When a pupil lifts the robot, its 12 mm steel support ball must not fall out. This part keeps it in.
- In use the ball stands on the floor and bears upwards against a separate seat, so this part carries no weight.
- The seat's flat underside is 12.4 mm above the floor. A spigot 12.1 mm in diameter hangs 1.2 mm lower, on the ball's axis.
- M2 screws come down through the seat, 11.5 mm to either side of the axis, and end 4.6 mm below the seat's underside.
- The robot crosses mat edges 1 mm high, which push the ball sideways with about 1 N.
- Free rolling in every direction, without grease; dust must be able to fall out.
- 3,000 a year.

Keeping the ball in needs an opening smaller than the ball, and letting it roll needs room round it. The bore has a radius of 6.2 mm, 0.2 mm more than the ball. Below the ball's middle it closes to an opening of 11.1 mm. Lifted, the ball sinks by about 0.5 mm and hangs on that lip.

The ball goes in from above, so the bore only ever narrows downwards. One plain mould core forms it and draws out, with no undercut. Acetal suits the dry, sliding ball.

The lip ends 2.8 mm below the ball's middle, which is 3.2 mm above the floor and well clear of mat edges. The wall is about 1.5 mm thick.

On top, a flange 1.8 mm thick has two ears for the screws, with lock nuts below. The bore widens by 0.4 mm at its mouth, to lead the seat's spigot in.

The part in FreeCAD (millimetres):

```python
"""Caster cup. About the ball's centre."""

import FreeCAD as App
import Part
from FreeCAD import Vector
from math import asin, cos, radians, sin, tan

SIDES = (-1, 1)  # right, left
SEAT_DRAFT = 0.6  # on moulded seats and tall walls
LEAD_IN = 0.4
ROOT_R = 0.4  # in the inside corners of mouldings
WHEEL_D = 42
AXLE_Z = WHEEL_D / 2
MOTOR_H = 10
M2_HOLE = 2.2
BOARD = 1.6
LOWER_TOP = AXLE_Z - MOTOR_H / 2
LOWER_Z = LOWER_TOP - BOARD
BALL_D, BALL_PLAY, CUP_WALL, CUP_LIP = 12, 0.2, 1.6, 2.8  # the lip ends CUP_LIP under the ball's centre
SEAT_T = 2
CUP_FLANGE = 1.8
CASTER_PITCH, CASTER_EAR_D = 23, 6
CUP_TOP = LOWER_Z - SEAT_T


def cup_bore():
    """The ball's room in the caster cup, about the ball's centre."""
    r, top = BALL_D / 2 + BALL_PLAY, CUP_TOP - BALL_D / 2
    lip = Vector((r**2 - CUP_LIP**2) ** 0.5, 0, -CUP_LIP)
    half = asin(CUP_LIP / r) / 2
    arc = Part.Arc(lip, Vector(r * cos(half), 0, -r * sin(half)), Vector(r, 0, 0))
    wide = r + top * tan(radians(SEAT_DRAFT))
    lines = Part.makePolygon([
        Vector(r, 0, 0),
        Vector(wide, 0, top - LEAD_IN),
        Vector(wide + LEAD_IN, 0, top),
        Vector(0, 0, top),
        Vector(0, 0, -CUP_LIP),
        lip,
    ])
    profile = Part.Face(Part.Wire([arc.toShape()] + lines.Edges))
    return profile.revolve(Vector(0, 0, 0), Vector(0, 0, 1), 360)


def caster_flange():
    r = BALL_D / 2 + BALL_PLAY + CUP_WALL + 2 * ROOT_R
    ear, end = CASTER_EAR_D / 2, CASTER_PITCH / 2
    y = (r**2 - ear**2) ** 0.5  # where the ears leave the round
    outline = [
        Part.LineSegment(Vector(ear, y, 0), Vector(ear, end, 0)),
        Part.Arc(Vector(ear, end, 0), Vector(0, end + ear, 0), Vector(-ear, end, 0)),
        Part.LineSegment(Vector(-ear, end, 0), Vector(-ear, y, 0)),
        Part.Arc(Vector(-ear, y, 0), Vector(-r, 0, 0), Vector(-ear, -y, 0)),
        Part.LineSegment(Vector(-ear, -y, 0), Vector(-ear, -end, 0)),
        Part.Arc(Vector(-ear, -end, 0), Vector(0, -end - ear, 0), Vector(ear, -end, 0)),
        Part.LineSegment(Vector(ear, -end, 0), Vector(ear, -y, 0)),
        Part.Arc(Vector(ear, -y, 0), Vector(r, 0, 0), Vector(ear, y, 0)),
    ]
    face = Part.Face(Part.Wire([g.toShape() for g in outline]))
    flange = face.extrude(Vector(0, 0, -CUP_FLANGE))
    corners = [
        e for e in flange.Edges
        if abs(e.CenterOfMass.z + CUP_FLANGE / 2) < 0.01 and 1 < abs(e.CenterOfMass.y) < CASTER_PITCH / 2 - 1
    ]
    return flange.makeFillet(2, corners)


top, outer = CUP_TOP - BALL_D / 2, BALL_D / 2 + BALL_PLAY + CUP_WALL
flange = caster_flange().translated(Vector(0, 0, top))
cone = Part.makeCone(outer - 0.2, outer + 0.1, top + CUP_LIP, Vector(0, 0, -CUP_LIP))
cup = flange.fuse(cone).removeSplitter()
root = [
    e for e in cup.Edges
    if isinstance(e.Curve, Part.Circle) and e.isClosed() and abs(e.Curve.Center.z - top + CUP_FLANGE) < 0.01
]
cup = cup.makeFillet(ROOT_R, root)
cup = cup.makeChamfer(0.6, [e for e in cup.Edges if abs(e.CenterOfMass.z + CUP_LIP) < 0.01])
for s in SIDES:
    cup = cup.cut(Part.makeCylinder(M2_HOLE / 2, CUP_FLANGE, Vector(0, s * CASTER_PITCH / 2, top - CUP_FLANGE)))
cup = cup.cut(cup_bore())

result = cup
Part.show(result)
```
